Behind the front wall of a robot's medicine cabinet run a camera's plug and the leads of a beacon, and a removable cover must shut them off from the trays and from hands. Heights count from the cover's lower edge, depths from the wall's inner face: two M4 spacers end at a depth of 78 mm, 95 and 155 mm high and 27 mm from the left side wall; on the right, 415 mm from that wall, a second cover laps 22 mm over this one, with 5.5 mm screw holes 12 mm in from the edge at 60 and 194 mm. The roof is 256 mm up, and trays pass 5 mm below the lower edge, so nothing may hang down. It only has to stand knocks; 200 a year, brought in through the side door.

Only knocks load this cover, so 1 mm 5052-H32 aluminium is enough, and one bend gives it what stiffness it needs. It is laser cut, bent and powder coated to match the cabinet.

The upright face is 411 mm wide and 254 mm high, which leaves 4 mm to the left wall and 2 mm to the roof. At the bottom it turns towards the wall in a flange 78 mm deep that stops 1 mm short of it. The flange closes the space from below and keeps the lower edge straight, with nothing hanging down into the trays' way.

On the left, two 4.5 mm holes lie over the spacers. On the right, the second cover is screwed onto this one. A 1 mm sheet holds hardly more than one turn of an M4 thread, so two self-clinching M4 nuts go into 5.4 mm holes there, and the fitter needs only a hex key from the front.

The model, in FreeCAD:

```python
"""Camera cover.
x runs to the right and y forward from the cabinet's middle, z up from the ground. The cover's lower edge lies at z 990,
the front wall's inner face at y 335 and the left wall's at x -230."""

import math

import FreeCAD as App
import Part
from FreeCAD import Vector

PLATE = 3
SHEET = 2
CAGE_SHEET = 1
CLEAR = {3: 3.4, 4: 4.5, 5: 5.5, 6: 6.6, 8: 9, 12: 13}  # ISO 273
CLINCH_HOLE = {3: 4.2, 4: 5.4, 5: 6.4}
CAB_Y = 340
WALL_Y = CAB_Y - PLATE
INSIDE_Y = WALL_Y - SHEET
CORNER_SCREW_X = 203
CORNER_SCREW_Z = (1055, 1175)
COVER_X = (-226, 185)
COVER_Y = 256
COVER_Z = (990, 1244)
COVER_STUDS = [(-CORNER_SCREW_X, (3 * a + b) / 4) for a, b in (CORNER_SCREW_Z, CORNER_SCREW_Z[::-1])]
COVER_NUTS = [(COVER_X[1] - 12, z) for z in (COVER_Z[0] + 60, COVER_Z[1] - 60)]


def holes(points, d):
    return [Part.makeCylinder(d / 2, CAGE_SHEET + 2, Vector(x, COVER_Y - 1, z), Vector(0, 1, 0)) for x, z in points]


def folded(t):
    """A bent strip. The usual inside radius is one thickness."""
    (left, right), (low, high) = COVER_X, COVER_Z
    end = INSIDE_Y - 1
    bend_y, bend_z = COVER_Y + 2 * t, low + 2 * t

    def point(y, z):
        return Vector(left, y, z)

    def bend(r):
        k = r * math.sqrt(0.5)
        return Part.Arc(point(bend_y, bend_z - r), point(bend_y - k, bend_z - k), point(bend_y - r, bend_z))

    section = [
        Part.LineSegment(point(end, low), point(bend_y, low)),
        bend(2 * t),
        Part.LineSegment(point(COVER_Y, bend_z), point(COVER_Y, high)),
        Part.LineSegment(point(COVER_Y, high), point(COVER_Y + t, high)),
        Part.LineSegment(point(COVER_Y + t, high), point(COVER_Y + t, bend_z)),
        bend(t),
        Part.LineSegment(point(bend_y, low + t), point(end, low + t)),
        Part.LineSegment(point(end, low + t), point(end, low)),
    ]
    wire = Part.Wire([s.toShape() for s in section])
    return Part.Face(wire).extrude(Vector(right - left, 0, 0))


cover = folded(CAGE_SHEET)
cover = cover.cut(holes(COVER_STUDS, CLEAR[4]) + holes(COVER_NUTS, CLINCH_HOLE[4]))

result = cover
Part.show(result)
```
